The front half of a robotic hand's palm: it covers the finger drives, carries a rubber grip pad and is the face people see.

Datum: wrist axis x = 0, x toward the little finger; y toward the back of the hand; z up from the stand's base.

- Meets the back cover and a frame plate at y = 6.5.
- The frame has flat webs at y = −7 with M2 screw holes, reached from behind, at (x, z) = (−19.3, 150), (0.8, 150) and (11.5, 94).
- Finger drives behind it reach forward to y = −19.5, at the gears on their screws.
- A thumb block passes through at x −29 to −3.9, up to z = 93; a sensor lead rises over it to z = 98.
- The frame's foot fills x −27 to 15, from y = −15 back, up to z = 80.5.
- The pad is bonded to the front, about 71 × 73 mm, with its edge protected.
- Palm at most 95 mm wide. A grip presses with up to 40 N; visitors handle it.
- 150 a year.

It must be thin, stiff and good to look at, in a quantity that pays for no die. I mill it from 6061-T6, then tumble and polish it.

The front lies at y = −22.2. Inside, six stepped floors follow the curved skin, so an end mill clears it level by level. The deepest, at −20.3, leaves 0.8 mm to the gears of the finger drives. The edges of the next two steps, at y = −18.5 and −16, come closer to the little finger's gear: to 0.4 and 0.3 mm, at about z = 98. Play in the screws of shell and drive can take 0.2 mm of that, so before the part is made both edges must get a 0.5 mm chamfer from z = 95 to 105, which leaves at least 0.5 mm as drawn.

The pad sits in a recess 0.8 mm deep, which shelters its edge and leaves 1.1 mm of metal under it. On the little finger's side the flat front narrows toward the wrist, so the corner of the recess lies at (x, z) = (34.8, 124), which leaves a rim about 1 mm wide at full height. With that corner at z = 118, the recess would run up to 0.6 mm past the edge of the flat front, from about z = 103 to 120, and its lip would be only about 0.4 mm high there. The pad has to fit this recess, so I ask its designer to move the same corner of the pad's outline up 6 mm, from z = 118 to 124.

Three posts, 4.6 mm across, rise from the floor to the webs at y = −7. They are tapped M2 from behind, so no screw shows on the palm.

An arch from x = −29.5 to −3.4, up to z = 100, clears the thumb block by 0.5 mm at each side and leaves the lead its way. A notch clears the frame's foot. The top edge is stepped to follow the four knuckles.

The part in build123d (millimetres); this model still lacks the two chamfers:

```python
"""Palm shell."""

import math
from build123d import *

PITCH = {1.6: 0.35, 2: 0.4, 2.5: 0.45, 3: 0.5, 4: 0.7, 8: 1, 10: 0.5, 11: 0.5}
FACE_Y, SEAM_Y, BACK_Y = -22.2, 6.5, 19
PALM_Z, PALM_TOP = 80.5, 165
SEAM_OUTLINE = [(-44, PALM_TOP, 0), (-20, PALM_Z + 18, 18), (12, PALM_Z + 26, 26), (-6, 122, 45), (38.5, PALM_TOP, 0)]
FACE_OUTLINE = [(-39.3, PALM_TOP, 0), (-25, 95, 10), (15, 93, 8), (-9, 133, 45), (36, PALM_TOP, 0)]
FACE_BLEND = [(0, 0), (0.18, 0.015), (0.35, 0.05), (0.6, 0.15), (0.8, 0.36), (0.93, 0.66), (1, 1)]  # share of the depth, share of the inset
RIM = [(-48, 154.8, 0), (-22.3, 158.8, 4), (-19.5, 160.7, 3), (-1.8, 161.6, 3), (1.8, 156.8, 4), (16.8, 156.2, 3), (20.3, 150.3, 4), (42, 147.6, 0)]
ARCH_X, ARCH_Z, ARCH_R, ARCH_FOOT = (-29.5, -3.4), 100, 6, 93.5
PAD_OUTLINE = [(-36.6, 154.2, 2), (-35, 104.5, 2), (-1.2, 104.5, 9), (-1.2, 92, 4), (3.5, 86.4, 3), (19.5, 86.4, 7), (34.8, 124, 45), (34.8, 146, 2),
               (19.2, 148, 5), (15.6, 153.8, 2), (0.8, 154.4, 5), (-2.8, 159.1, 2), (-19, 158.3, 3), (-21.8, 156.5, 5)]
PAD_SEAT = 0.8
SHELL_WALL, SHELL_STEPS = 1.1, [(-4, 0.05), (-9, 0.12), (-13, 0.23), (-16, 0.36), (-18.5, 0.51), (-20.3, 0.7)]  # floor y and share of the inset of each step inside
SHELL_POSTS, POST_D, POST_Y = [(-19.3, 150), (0.8, 150), (11.5, 94)], 4.6, -7
COVER_RIM = 1
FOOT_X = (-27, 15)
FOOT_Y = -15
LOW = (Align.CENTER, Align.CENTER, Align.MIN)
Y = Vector(0, 1, 0)


def belt(circles):
    """A face whose outline runs anticlockwise round circles (x, y, radius), like a belt; a negative radius is a hollow."""
    runs = []
    for (x0, y0, r0), (x1, y1, r1) in zip(circles, circles[1:] + circles[:1]):
        way = math.atan2(y1 - y0, x1 - x0) + math.asin((r0 - r1) / math.hypot(x1 - x0, y1 - y0))
        out = Vector(math.sin(way), -math.cos(way))
        runs.append((Vector(x0, y0) + out * r0, Vector(x1, y1) + out * r1))
    edges = []
    for (a, b), (c, _) in zip(runs, runs[1:] + runs[:1]):
        edges.append(Edge.make_line(a, b))
        if (c - b).length > 1e-6:
            edges.append(Edge.make_tangent_arc(b, b - a, c))
    return Face(Wire(edges))


def rounded(corners):
    """A face from anticlockwise corners (x, y, radius)."""
    circles = []
    for a, (x, y, r), b in zip(corners[-1:] + corners, corners, corners[1:] + corners[:1]):
        back, on = (Vector(*a[:2]) - Vector(x, y)).normalized(), (Vector(*b[:2]) - Vector(x, y)).normalized()
        centre = Vector(x, y) + (back + on).normalized() * (r / math.sin(math.radians(back.get_angle(on)) / 2))
        circles.append((centre.X, centre.Y, math.copysign(r, on.cross(back).Z)))
    return belt(circles)


def patch(x, y, r=0):
    """A rectangle from x[0] to x[1] and y[0] to y[1]."""
    return rounded([(x[0], y[0], r), (x[1], y[0], r), (x[1], y[1], r), (x[0], y[1], r)])


def disc(x, y, d):
    return Face(Wire.make_circle(d / 2)).moved(Pos(x, y))


def through(face, y0, y1, mode=Mode.ADD):
    """A front view (x, z), drawn out from y0 to y1."""
    extrude(Plane.XZ.offset(-y0) * face, y1 - y0, dir=Y, mode=mode)


def hole(at, way, d, depth, mouth=0, point=False):
    """A hole from `at` along `way`. mouth: the diameter of a 90 degree countersink; point: it ends in the drill's cone."""
    with Locations(Plane(at, z_dir=way)):
        Cylinder(d / 2, depth, align=LOW, mode=Mode.SUBTRACT)
        if mouth:
            Cone(mouth / 2, d / 2, (mouth - d) / 2, align=LOW, mode=Mode.SUBTRACT)
        if point:
            with Locations((0, 0, depth)):
                Cone(d / 2, 0, 0.3 * d, align=LOW, mode=Mode.SUBTRACT)


def tapped(at, way, m, depth, point=True):
    """A blind thread, with the tap drill two pitches deeper."""
    hole(at, way, m, depth)
    hole(at, way, m - PITCH[m], depth + 2 * PITCH[m], point=point)


def palm_outline(outline, inset, wall=0):
    """The palm's front view, that share of the way from the seam's outline to this one, less a wall."""
    circles = [tuple(a + (b - a) * inset for a, b in zip(start, end)) for start, end in zip(SEAM_OUTLINE, outline)]
    return belt([(x, z, r - wall) if r else (x - math.copysign(wall, x), z - 2 * wall * inset, 0) for x, z, r in circles])


def palm_body(outline, y, blend, wall=0):
    """The palm from the seam to the face at y, up to the stepped rim; with a wall, the room inside."""
    start = SEAM_Y - math.copysign(wall / 4, y)
    above = rounded([*RIM, (RIM[-1][0], PALM_TOP + 5, 0), (RIM[0][0], PALM_TOP + 5, 0)])
    above = Face(above.outer_wire().offset_2d(COVER_RIM)) if wall else above
    with BuildPart() as body:
        loft([Plane.XZ.offset(-start - (y - wall - start) * depth) * palm_outline(outline, inset, wall) for depth, inset in blend])
        through(above, FACE_Y - 1, BACK_Y + 1, Mode.SUBTRACT)
    return body.part


skin = palm_body(FACE_OUTLINE, FACE_Y, FACE_BLEND)
with BuildPart() as shell:
    add(skin)
    for floor, inset in SHELL_STEPS:
        through(palm_outline(FACE_OUTLINE, inset, SHELL_WALL), floor, SEAM_Y, Mode.SUBTRACT)
    through(rounded([(-50, 70, 0), (ARCH_X[1], 70, 0), (ARCH_X[1], ARCH_Z, ARCH_R), (ARCH_X[0], ARCH_Z, ARCH_R), (ARCH_X[0], ARCH_FOOT, 0), (-50, ARCH_FOOT, 0)]), FACE_Y - 1, SEAM_Y, Mode.SUBTRACT)
    through(patch((ARCH_X[0] + 5, FOOT_X[1] + 0.3), (70, 88), 3.5), FOOT_Y - 0.3, SEAM_Y, Mode.SUBTRACT)
    through(rounded(PAD_OUTLINE), FACE_Y - 1, FACE_Y + PAD_SEAT, Mode.SUBTRACT)
    for x, z in SHELL_POSTS:
        through(disc(x, z, POST_D), SHELL_STEPS[-1][0], POST_Y)
        tapped((x, POST_Y, z), -Y, 2, 5.2)

result = shell.part
```
